- Output shaft of an RC servo, with its last gear; 60,000 a year.
- Heights from the gear deck, on the output axis.
- Lower bearing 4 x 7 x 2 from 2.0, on a fixed boss. Upper bearing 6 x 10 x 2.5 from 10.4, in the cover.
- Driven by a glass-filled nylon pinion 9.1 mm away: 9 teeth, module 0.65, 25°, addendum 0.9, shift +0.2, from 3.47 to 6.87. Its 11.4 mm wheel turns above 7.17.
- Horn: 25-tooth spline, 5.9 mm outside, 3 mm long, ending at 17.2; held by a 2.6 mm thread-forming screw that enters 6.9 mm.
- Sensor coupling from below: blade 2.1 x 1.2 mm over its ribs, from 3.8 to 5.6, to be gripped without play.
- Travel ±60°. Fixed ribs, from radius 5.2 outward and above 7.1, have faces 70° either side of the pinion's direction and must stop it at ±90°.
- 0.45 N m at stall.

Gear, shaft, spline and stop are one moulding, so no joint between them has to carry 0.45 N m. PBT-GF30 takes the 73 N at the teeth and differs from the nylon pinion.

The wheel has 19 teeth. The lower bearing sits inside it, which puts that bearing close under the mesh and saves height. The shaft above stays at 6.4 mm so that the pinion's wheel can pass.

The stop lug lies opposite the pinion, 40° wide and out to 6.2 mm radius. It meets a rib over about 1 x 2.6 mm. There 0.45 N m is 79 N, or some 29 MPa.

A slot 1.1 mm wide squeezes the coupling's ribs by 0.09 mm. The horn screw's pilot hole is cored 9.3 mm deep, which also keeps the shaft from being a thick lump. A web of about 1.8 mm remains between hole and slot.

The model, in FreeCAD:

```python
"""Output gear. z = 0 is its underside, 2.0 mm above the gear deck; the pinion lies toward +x.
DECK and the constants that end in _Z are heights from the bottom of the case."""

import math
import FreeCAD as App
import Part
from FreeCAD import Vector

WALL = 1.0
DRAFT = 0.5
SLOPE = math.tan(math.radians(DRAFT))
DECK = 15.5
LEAD_IN = 0.3
INSIDE_R = 0.3


class STAGE_4:
    module, wheel, pressure = 0.65, 19, 25
    addendum, clearance, shift, backlash = 0.9, 0.2, 0.2, 0.025


THRUST_PLAY = 0.02
PAD_H = 0.15
WHEEL_GAP = 0.3  # between wheels that overlap; 0.12 or more is left with all end float against it
FACE_1 = 0.8
FACE_2 = 1.9
FACE_4 = 3.4
FIRST_Z = DECK + PAD_H + THRUST_PLAY
SECOND_Z = FIRST_Z + FACE_1 + WHEEL_GAP
THIRD_Z = SECOND_Z + FACE_2 + WHEEL_GAP
DIMPLE_D = 1.7
DIMPLE = 0.3
OUTPUT_GATE_R = 4.7
OUTPUT_Z, OUTPUT_L = 17.5, 15.2  # height of its underside, whole length
OUTPUT_FACE = THIRD_Z + FACE_4 - OUTPUT_Z
SHAFT_SHOULDER_D = 6.4
SPLINE_TEETH, SPLINE_D, SPLINE_ROOT_D, SPLINE_L, SPLINE_PLAY, SPLINE_LEAD = 25, 5.9, 5.4, 3, 0.02, 0.35  # 25T servo spline
UPPER_BEARING, UPPER_BEARING_Z = (6, 10, 2.5), 25.9  # MR106: bore, outside, width
LOWER_BEARING = (4, 7, 2)  # MR74
BEARING_PLAY, RING_RELIEF = 0.01, 0.1  # push fit; each bearing is shut in between two shoulders
LUG_R, LUG_HALF_ANGLE, LUG_H = 6.2, 20, 2.8
BLADE_L = 1.8
SLOT_L = 2.6
SLOT_W = 1.1
SLOT_ROOM = 0.3
HORN_SCREW_PILOT = 2.25


def polar(radius, degrees):
    return Vector(radius * math.cos(math.radians(degrees)), radius * math.sin(math.radians(degrees)), 0)


def circles(shape, diameter, z):
    return [e for e in shape.Edges if isinstance(e.Curve, Part.Circle)
            and abs(e.Curve.Center.z - z) < 1e-3 and abs(2 * e.Curve.Radius - diameter) < 0.015]


def tapered(diameter, height):
    """A drafted pin or boss: foot radius, top radius and height."""
    return diameter / 2, diameter / 2 - height * SLOPE, height


def flared(diameter, height):
    """A drafted pin or boss that is widest at its top."""
    return diameter / 2 - height * SLOPE, diameter / 2, height


def sector(r0, r1, start, end):
    middle = (start + end) / 2
    return Part.Face(Part.Wire([
        Part.Arc(polar(r0, start), polar(r0, middle), polar(r0, end)).toShape(),
        Part.LineSegment(polar(r0, end), polar(r1, end)).toShape(),
        Part.Arc(polar(r1, end), polar(r1, middle), polar(r1, start)).toShape(),
        Part.LineSegment(polar(r1, start), polar(r0, start)).toShape(),
    ]))


def tip_radius(stage, teeth, shift):
    return stage.module * (teeth / 2 + stage.addendum + shift)


def toothed(stage, teeth, shift, thinning, turn):
    """An involute spur outline with a tooth on +x, turned by so many degrees; each root is one arc, tangent to both flanks."""
    pressure = math.radians(stage.pressure)
    base, tip = stage.module * teeth / 2 * math.cos(pressure), tip_radius(stage, teeth, shift)
    root = tip - (2 * stage.addendum + stage.clearance) * stage.module
    thickness = math.pi / 2 + 2 * shift * math.tan(pressure) - thinning / stage.module
    half_tooth = thickness / teeth + math.tan(pressure) - pressure  # angles at the base circle
    half_gap = math.pi / teeth - half_tooth

    def root_under(roll):
        return base * (1 / math.cos(half_gap + roll) - math.tan(half_gap + roll) + roll)

    foot = min((k / 1000 for k in range(1000)), key=lambda roll: abs(root_under(roll) - root))
    steps = 4 if teeth < 30 else 2  # a flank is two arcs, or one on a large wheel
    rolls = [foot + (math.sqrt((tip / base) ** 2 - 1) - foot) * k / steps for k in range(steps + 1)]
    flank = [(base * math.hypot(1, roll), math.degrees(half_tooth - roll + math.atan(roll))) for roll in rolls]
    pitch, points = 360 / teeth, []
    for middle in (turn + k * pitch for k in range(teeth)):
        rising, falling = ([polar(r, middle + side * a) for r, a in flank] for side in (-1, 1))
        points += [*rising, polar(tip, middle), *falling[::-1], polar(root, middle + pitch / 2)]
    arcs = zip(points[::2], points[1::2], points[2::2] + points[:1])
    return Part.Face(Part.Wire([Part.Arc(*arc).toShape() for arc in arcs]))


def wheel_outline(stage, turn=0.0):
    return toothed(stage, stage.wheel, -stage.shift, stage.backlash, turn)


def spline_outline(play=0.0, turn=0.0):
    pitch = 360 / SPLINE_TEETH
    tooth = [(SPLINE_ROOT_D, -0.38), (SPLINE_D, -0.12), (SPLINE_D, 0.12), (SPLINE_ROOT_D, 0.38)]
    points = [polar((d + play) / 2, turn + (k + part) * pitch) for k in range(SPLINE_TEETH) for d, part in tooth]
    return Part.Face(Part.makePolygon(points + points[:1]))


def ring_step(bearing):
    """Diameters of the inner ring's outside and the outer ring's inside."""
    bore, outside, _ = bearing
    return bore + 0.3 * (outside - bore), outside - 0.3 * (outside - bore)


shoulder, spline_z = UPPER_BEARING_Z - OUTPUT_Z, OUTPUT_L - SPLINE_L
seat_top, seat_d = shoulder + UPPER_BEARING[2], UPPER_BEARING[0] - BEARING_PLAY
gear = wheel_outline(STAGE_4).extrude(Vector(0, 0, OUTPUT_FACE))

# Shaft: shoulder, bearing seat, spline; stop lug opposite the pinion
gear = gear.fuse(Part.makeCone(*tapered(SHAFT_SHOULDER_D, shoulder - OUTPUT_FACE), Vector(0, 0, OUTPUT_FACE))).removeSplitter()
gear = gear.makeFillet(INSIDE_R, circles(gear, SHAFT_SHOULDER_D, OUTPUT_FACE))
seat = Part.makeCylinder(seat_d / 2, UPPER_BEARING[2], Vector(0, 0, shoulder))
neck = Part.makeCone(seat_d / 2, (SPLINE_D + SPLINE_PLAY) / 2, spline_z - seat_top, Vector(0, 0, seat_top))
spline = spline_outline(turn=-90).translated(Vector(0, 0, spline_z)).extrude(Vector(0, 0, SPLINE_L))
spline = spline.common(Part.makeCone(SPLINE_D / 2 - SPLINE_LEAD + SPLINE_L, SPLINE_D / 2 - SPLINE_LEAD, SPLINE_L, Vector(0, 0, spline_z)))
lug = sector(UPPER_BEARING[0] / 2, LUG_R, 180 - LUG_HALF_ANGLE, 180 + LUG_HALF_ANGLE)
lug = lug.translated(Vector(0, 0, OUTPUT_FACE)).extrude(Vector(0, 0, LUG_H))
gear = gear.multiFuse([seat, neck, spline, lug]).removeSplitter()

# Underside: seat of the lower bearing, relief for its inner ring, slot for the coupler, dimple for the gate
gear = gear.cut(Part.makeCylinder((LOWER_BEARING[1] + BEARING_PLAY) / 2, LOWER_BEARING[2]))
gear = gear.cut(Part.makeCylinder(ring_step(LOWER_BEARING)[1] / 2, LOWER_BEARING[2] + RING_RELIEF))
gear = gear.makeChamfer(LEAD_IN, circles(gear, LOWER_BEARING[1] + BEARING_PLAY, 0))
gear = gear.cut(Part.makeBox(SLOT_W, SLOT_L, BLADE_L + SLOT_ROOM, Vector(-SLOT_W / 2, -SLOT_L / 2, LOWER_BEARING[2])))
gear = gear.cut(Part.makeCone(DIMPLE_D / 2, DIMPLE_D / 2 - DIMPLE, DIMPLE, Vector(OUTPUT_GATE_R, 0, 0)))

# Pilot hole for the horn screw, cored down to the web
gear = gear.cut(Part.makeCone(*flared(HORN_SCREW_PILOT, OUTPUT_L - OUTPUT_FACE - WALL), Vector(0, 0, OUTPUT_FACE + WALL)))
gear = gear.makeChamfer(LEAD_IN, circles(gear, HORN_SCREW_PILOT, OUTPUT_L))

result = gear
Part.show(result)
```
